This is the right-hand outer cover of a delivery robot's base, seen by every guest and knocked by chairs. Datum: floor under the robot's centre; y rearward, right is -x.

It fills the side between the front and rear covers, whose edges end at x -167.4, y ±226, from z 29 to 245. Their top 9 mm slopes inward, 40° off upright. The lid's sponge tape, 2.5 mm thick, reaches x -240 at y 0, z 245, and this cover's top edge must squeeze it by about a third. Its outer face must pass x -199.4 at y ±182, square to a line 31° off the x axis. There, steel tabs with M3 threads lie 3 mm behind the face at z 53. At z 117 bonded bosses with 10.8 mm spigots take sunken screws.

Two ultrasonic sleeves, 18.5 mm across and 24 apart in a level row, come through at y -120, z 182. The tyre's outer face is at x -213. Chassis tabs at y ±124, z 88 to 94, reach x -223 and may back it up against a 100 N knock. Stay inside x -280. We need 200 a year.

A large, smooth shell at 200 a year suits thermoforming. I use 2.5 mm ABS in a hollow tool, so the visible face takes its shape from the tool.

One arc through the seam edges and fixing points has a radius of 352 mm and bows out to x -250. That clears the tyre by at least 24 mm inside. Even at the seams the wall leans about 50° from the pull, so it leaves the tool freely. The top 9 mm slopes inward with a rounded bend, as on the covers beside it. Its inner edge comes to x -239.2 and so presses 0.8 mm into the lid's tape.

The edge at x -168 leaves a 0.6 mm seam. Low down, two countersunk 3.4 mm holes take M3 screws into the tabs. Above them, two 11 mm holes locate the boss spigots. One slot of 43 × 19 mm takes both sensor sleeves.

Near the chassis tabs the inner face is 2 mm away, so under a hard knock the cover bends that far and then rests on steel.

CAD program (build123d, mm):

```python
"""Right cover."""

import functools
import math
from build123d import *

ADD, CUT, KEEP = Mode.ADD, Mode.SUBTRACT, Mode.INTERSECT
Z = Vector(0, 0, 1)
ENDS = (-1, 1)  # its front, then its rear
BASE_HALF, CORNER_X, CORNER_Y = 250, 168, 226
COVER_LOW = 29
COVER_TOP = 245
COVER_BEVEL = 9
COVER_WALL = 2.5
SIDE_R = (CORNER_Y**2 + (BASE_HALF - CORNER_X) ** 2) / (2 * (BASE_HALF - CORNER_X))
SONAR_Y = -120
SONAR_Z = 182
SONAR_PITCH = 24
SONAR_HOLE = 19
PORT_Y = 182
PORT_Z = 117
PORT_D = 11
CLIP_Z = 53
CLIP_SINK = 6.7


def block(xs, ys, zs, mode=ADD):
    """A block between two values on each axis."""
    with Locations(tuple(sum(span) / 2 for span in (xs, ys, zs))):
        Box(*(abs(b - a) for a, b in (xs, ys, zs)), mode=mode)


def about(size, centre=0):
    return centre - size / 2, centre + size / 2


def peg(d, start, way, length, taper=0):
    """A round solid from start along way; with taper its radius grows as it goes."""
    plane = Plane(start, z_dir=way)
    return Solid.make_cone(d / 2, d / 2 + taper * length, length, plane) if taper else Solid.make_cylinder(d / 2, length, plane)


def countersink(frame, depth):
    """For an ISO 10642 M3 screw whose head ends at the frame."""
    add([frame * peg(3.4, (0, 0, 0), -Z, depth), frame * peg(CLIP_SINK - 4, (0, 0, -2), Z, 3, 1)], mode=CUT)


def slot_plan(length, width, z, angle=0, centre=(0, 0)):
    with BuildSketch(Plane.XY.offset(z)) as plan:
        with Locations(centre):
            SlotOverall(length, width, rotation=angle)
    return plan.sketch


def on_side(s, y, z, inset=0):
    """A frame on a side cover: Z outward, Y up."""
    out = Vector(s * math.sqrt(SIDE_R**2 - y**2), y, 0) / SIDE_R
    return Plane(Vector(s * (BASE_HALF - SIDE_R), 0, z) + out * (SIDE_R - inset), Z.cross(out), out).location


@functools.cache
def cover_form(radius, inset, heading):
    """A base cover's surface: an upright cylinder with a bevelled top, its crown toward the heading."""
    r, knee = radius - inset, COVER_TOP - COVER_BEVEL - inset * math.tan(math.radians(20))
    with BuildPart() as form:
        with BuildSketch(Plane.XZ.rotated((0, 0, -45))) as profile:
            Polygon((0, COVER_LOW - 10), (r, COVER_LOW - 10), (r, knee), (r - 20 * math.tan(math.radians(40)), knee + 20), (0, knee + 20), align=None)
            fillet(profile.vertices().sort_by(Axis.X)[2:], 7 - inset)
        revolve(axis=Axis.Z, revolution_arc=90)
    return Rot(0, 0, heading) * Pos(BASE_HALF - radius, 0, 0) * form.part


@functools.cache
def make_left_cover():
    with BuildPart() as cover:
        add(cover_form(SIDE_R, 0, 0))
        add(cover_form(SIDE_R, COVER_WALL, 0), mode=CUT)
        block((CORNER_X, 300), about(600), (COVER_LOW, COVER_TOP), KEEP)
        for e in ENDS:
            add(on_side(1, e * PORT_Y, PORT_Z) * peg(PORT_D, (0, 0, 1), -Z, 6), mode=CUT)
            countersink(on_side(1, e * PORT_Y, CLIP_Z), 6)
        extrude(on_side(1, SONAR_Y, SONAR_Z) * slot_plan(SONAR_PITCH + SONAR_HOLE, SONAR_HOLE, 0), 8, both=True, mode=CUT)
    return cover.part


piece = make_left_cover()

with BuildPart() as other:
    add(piece.mirror(Plane.YZ))

result = other.part
```
